On each side of a low factory vehicle, a suspension arm swings 2.5° either way about a fixed shaft. This note covers that shaft.

Take the outer face of the frame's block as zero. Inboard, the block has a 25 mm reamed bore, 85.3 mm long and open at its far end. An M8 set screw comes down into the bore 36 mm inboard. Outboard, the arm's hub with its two flanged dry bushes fills the space from 0.2 to 43.5 mm. The bushes' bore is 25 mm and their flanges are 35 mm across.

The driven wheel on the arm pushes up with 2 kN, 77.5 mm outboard of the block, and a floor step can double that. The shaft must keep the arm from sliding off, and must come out from the vehicle's outside. Coolant and grit are about. We need 400 a year.

The wheel hangs well outside the block, so bending governs. At the block's face it is 4 kN x 77.5 mm = 310 Nm. On a 25 mm shaft that gives 310,000 / 1,527 = 203 MPa, which 42CrMo4 bears with reserve.

The shaft is turned, then ground to 24.96 mm over its whole length. It slides into the block by hand and gives the dry bushes a smooth track.

A 35 mm head, 5 mm thick, covers the outer bush's flange and holds the arm on. Under the head it runs 129 mm to a circlip groove: 43.7 mm for the arm, with 0.2 mm of play on either side, and 85.3 mm for the block. The circlip then lies against the block's inner face. With it off and the set screw backed out a full turn, which lifts its point 1.25 mm, the shaft draws out from outside.

The set screw bears on the floor of a turned groove and keeps the shaft from turning, so that wear stays in the bushes. Its point raises a burr there, and the bore is only 0.04 mm wider than the shaft: on a plain shaft, the burr could jam it on its way out, or score the bushes. The groove is 24 mm across and 10 mm wide, centred 79.7 mm from under the head. Its floor lies 0.48 mm deep, so that the burr stays below the surface. Even the full 310 Nm would give only 310,000 / 1,357 = 228 MPa in the groove. A 1 mm chamfer leads the end in.

The model, in build123d:

```python
"""Rocker shaft, on which the arm swings. z = 0 is under the head, 43.7 mm outboard of the block's outer face; z runs inboard."""

from build123d import *

LEAD_IN = 0.5
PLAY = 0.2  # end play at a bush's flange or a circlip
ROCKER_OUT = 262
SHAFT_D = 25
SHAFT_HEAD = (35, 5)
SHAFT_FIT = SHAFT_D - 0.04
BUSH_WALL = 1.5
SHAFT_HEAD_Y = ROCKER_OUT + BUSH_WALL + PLAY
SHAFT_LOCK_Y = 184  # the set screw, from the vehicle's middle
LOCK_GROOVE = (24, 10)  # across, wide; it keeps the set screw's burr below the surface
GROOVE_W = 1.3
GROOVE_D = {20: 19, 25: 23.9}
ARM_T = 19
FLANGE_GAP = PLAY + BUSH_WALL
ARM_IN = 114
ARM_OUT = ARM_IN + ARM_T
TOWER_Y = ARM_OUT + FLANGE_GAP
SHAFT_RUN = SHAFT_HEAD_Y - TOWER_Y  # from under the head to the block's inner face, both measured from the vehicle's middle


def outline(points, r=0):
    """A polygon with rounded corners; a third number in a point is that corner's own radius."""
    corners = [p[:2] for p in points]
    turning = sum(a[0] * b[1] - a[1] * b[0] for a, b in zip(corners, corners[1:] + corners[:1]))
    with BuildSketch() as sketch:
        Polygon(*(corners if turning > 0 else corners[::-1]), align=None)
        for p in points:
            if radius := (p[2] if len(p) > 2 else r):
                fillet(sketch.vertices().sort_by_distance((p[0], p[1], 0))[0], radius)
    return sketch.sketch


def turned(profile):
    """A half section (r, z), to revolve about z."""
    return Plane.XZ * outline(profile)


run = SHAFT_RUN
lock, (neck, wide) = SHAFT_HEAD_Y - SHAFT_LOCK_Y, LOCK_GROOVE

r, groove, (head, high), end, c = SHAFT_FIT / 2, GROOVE_D[SHAFT_D] / 2, SHAFT_HEAD, run + GROOVE_W + 3, LEAD_IN
with BuildPart() as part:
    revolve(turned([(0, -high), (head / 2 - c, -high), (head / 2, c - high), (head / 2, 0), (r, 0),
                    (r, lock - wide / 2), (neck / 2, lock - wide / 2), (neck / 2, lock + wide / 2), (r, lock + wide / 2), (r, run), (groove, run), (groove, run + GROOVE_W),
                    (r, run + GROOVE_W), (r, end - 1), (r - 1, end), (0, end)]), Axis.Z)

result = part.part
```
